Under the hopper of a farm drone, a spinning disc throws the granules out sideways. This note covers the disc only.

Heights are from the ground with the aircraft standing. A round funnel, 153 mm wide, ends at 58 mm and drops granules round the shaft. The shaft is 10 mm thick and points down. It is D-shaped from 58.5 to 40 mm, with the flat 4 mm from its axis, and has an M5 thread in its lower end. Nothing on the disc, fastener included, may come lower than 25 mm.

Hopper, spreader and disc are lifted out together between two frame beams 270 mm apart.

The disc turns at 1,300 rpm and has to throw 60 kg a minute at 15 m/s or faster. The motor gives 2.9 N m. Fertiliser is abrasive and corrosive. 10,000 a year.

Throwing speed asks for a large disc, and the beams limit it. At 1,300 rpm, 15 m/s needs at least 220 mm. I take 250 mm, which reaches 17 m/s and passes the beams with 10 mm a side. The torque is 1 kg/s × 136 rad/s × (0.125 m)² = 2.1 N m, inside the motor's 2.9.

Six radial vanes carry the granules outward. Under the funnel they are 20 mm high and clear its mouth by 5 mm; toward the rim they fall to 9 mm. Their feet are rounded, so granules don't pack into the corners.

The hub has a D-shaped bore for the drive. An M5 screw enters from below, and its head sits in a 12 mm recess, so the flat underside at 30 mm is the lowest point.

PA6-GF30 doesn't rust and is stiff enough at 3 mm. Vanes and hub have draft along the axis, so a simple mould makes the disc in one piece.

The model, in build123d:

```python
"""Spreader disc."""

import math
from build123d import *

CORNER_R = 1.5
DISC_D, DISC_Z, DISC_T, DISC_VANES, DISC_HUB_Z = 250, 30, 3, 6, 58  # the disc passes between the side beams
CLEAR = {2.9: 3.3, 3: 3.4, 4: 4.5, 4.2: 4.7, 5: 5.5, 6: 6.2}
ADD, CUT, KEEP, HERE = Mode.ADD, Mode.SUBTRACT, Mode.INTERSECT, Location()
FLIP = Rot(180, 0, 0)
SIDE_VIEW = Location(Plane.XZ)


def outline(points, radius=0):
    face = Face(Wire.make_polygon([(x, y, 0) for x, y in points]))
    face = face if face.normal_at().Z > 0 else Face(Wire.make_polygon([(x, y, 0) for x, y in points[::-1]]))
    return face.fillet_2d(radius, face.vertices()) if radius else face


def rect(x0, x1, y0, y1, radius=0):
    return outline([(x0, y0), (x1, y0), (x1, y1), (x0, y1)], radius)


def centred(length, width, radius=0, x=0, y=0):
    return rect(x - length / 2, x + length / 2, y - width / 2, y + width / 2, radius)


def prism(face, z0, z1, draft=0, at=HERE, mode=ADD):
    """Extrudes a face that lies at z0 to z1, narrowing by the draft."""
    rise = Vector(0, 0, abs(z1 - z0))
    solid = Solid.extrude_taper(face, rise, draft) if draft else Solid.extrude(face, rise)
    add(at * Pos(0, 0, z0) * (solid if z1 > z0 else solid.mirror(Plane.XY)), mode=mode)


def posts(spots, d, z0, z1, draft=0, at=HERE, mode=ADD):
    """Round bosses or holes, d across at z0, narrowing by the draft toward z1."""
    high = abs(z1 - z0)
    solid = Solid.make_cone(d / 2, d / 2 - high * math.tan(math.radians(draft)), high) if draft else Solid.make_cylinder(d / 2, high)
    add([at * Pos(x, y, z0) * (HERE if z1 > z0 else FLIP) * solid for x, y in spots], mode=mode)


def post(d, z0, z1, draft=0, at=HERE, mode=ADD):
    posts([(0, 0)], d, z0, z1, draft, at, mode)


def turned(profile, at=HERE, mode=ADD):
    """Revolves a profile of (radius, z) about Z."""
    add(at * Solid.revolve(SIDE_VIEW * outline(profile), 360, Axis.Z), mode=mode)


def ring_of(solid, count, start=0, mode=ADD):
    add([Rot(0, 0, start + 360 * k / count) * solid for k in range(count)], mode=mode)


def rib(length, width, x, z0, z1, draft=1):
    with BuildPart() as p:
        prism(centred(length, width, x=x), z0, z1, draft)
    return p.part


def at_level(builder, z):
    """The edges that lie flat at that height."""
    return builder.edges().filter_by(lambda e: all(abs((e @ t).Z - z) < 0.01 for t in (0, 0.5, 1)))


def d_shape(d, flat):
    with BuildSketch() as s:
        Circle(d / 2)
        add(rect(-d, flat, -d, d), mode=KEEP)
    return s.face()


top = DISC_Z + DISC_T
with BuildPart() as p:
    ring_of(rib(DISC_D / 2 - 9, 2.6, DISC_D / 4 + 2.5, top, DISC_HUB_Z), DISC_VANES)
    turned([(0, top), (DISC_D / 2, top), (DISC_D / 2, top + 9), (82, top + 20), (0, top + 20)], mode=KEEP)
    turned([(0, DISC_Z), (DISC_D / 2, DISC_Z), (DISC_D / 2, top), (9, top), (8.5, DISC_HUB_Z), (0, DISC_HUB_Z)])
    fillet(p.edges().filter_by(GeomType.HYPERBOLA).filter_by(lambda e: e.length < 21 and e.bounding_box().size.Z > 19), 2 * CORNER_R)
    fillet(at_level(p, top).sort_by(SortBy.LENGTH)[:-1], CORNER_R)
    prism(d_shape(10.1, 4.05), top + 7, DISC_HUB_Z, mode=CUT)
    post(CLEAR[5], DISC_Z, DISC_HUB_Z, mode=CUT)
    post(12, DISC_Z, top + 4, 2, mode=CUT)

result = p.part
```
